Where a drive unit plugs onto its pump, one seal has to do two jobs: close the joint between the unit's plug and its wall, and meet the pump's connector as it comes in. All sizes in mm, from the plug's centre.

- Plug flange: 72 x 15, corner radius 2. Two round metal stops, 5 across and 1.0 high, at ±31 on the long axis, seat against the wall.
- Wall: a window of 52 x 11.5 over the plug.
- The pump's connector nose, 51 x 10.5, enters the window and ends 1.0 above the flange.
- Standing on the flange inside the nose: contact towers filling 37.2 x 7.8, and two guide posts, 3 x 5, at ±21.75.
- Only the two stops are screwed (M3), so the flange, which is plastic, must not be bent by the seal.
- IP54, 5 to 40 °C ambient.
- 10,000 pieces a year.

Both the wall and the pump's nose end 1.0 mm above the flange, so one flat sheet can seal both. Closed-cell EPDM foam, 1.5 mm thick, is squeezed by 33% in either place. With screws 62 mm apart on a plastic flange, solid rubber would bend it.

The outline equals the flange, 72 x 15 mm. That leaves 1.75 mm under the wall along each long side of the window.

The opening is 47.5 x 8.4 mm. It clears the guide posts by 0.5 mm and the towers by 0.3 mm, and the nose still lands on 1.05 mm of foam at the sides and 1.75 mm at the ends. That narrow overlap is the place to watch in a water test.

Two 5 mm holes fit round the metal stops, which locate the gasket and limit its squeeze. The shape is die cut.

CAD program (CadQuery, mm):

```python
"""Plug gasket."""

import cadquery as cq

FOAM_T = 1.5
PLUG_SCREWS = 62
PLUG_COLLAR = 5  # its threaded inserts stand proud and seat on the wall
PLUG_FLANGE = (72, 15, 2)
PLUG_OPENING = (47.5, 8.4, 0.5)
PLUG_EARS = [(s * PLUG_SCREWS / 2, 0) for s in (-1, 1)]


def rounded_plate(length, width, radius):
    return (
        cq.Workplane("XY")
        .box(length, width, FOAM_T, centered=(True, True, False))
        .edges("|Z")
        .fillet(radius)
    )


gasket = (
    rounded_plate(*PLUG_FLANGE)
    .cut(rounded_plate(*PLUG_OPENING))
    .faces(">Z")
    .workplane(origin=(0, 0, 0))
    .pushPoints(PLUG_EARS)
    .hole(PLUG_COLLAR)
)

result = gasket
```
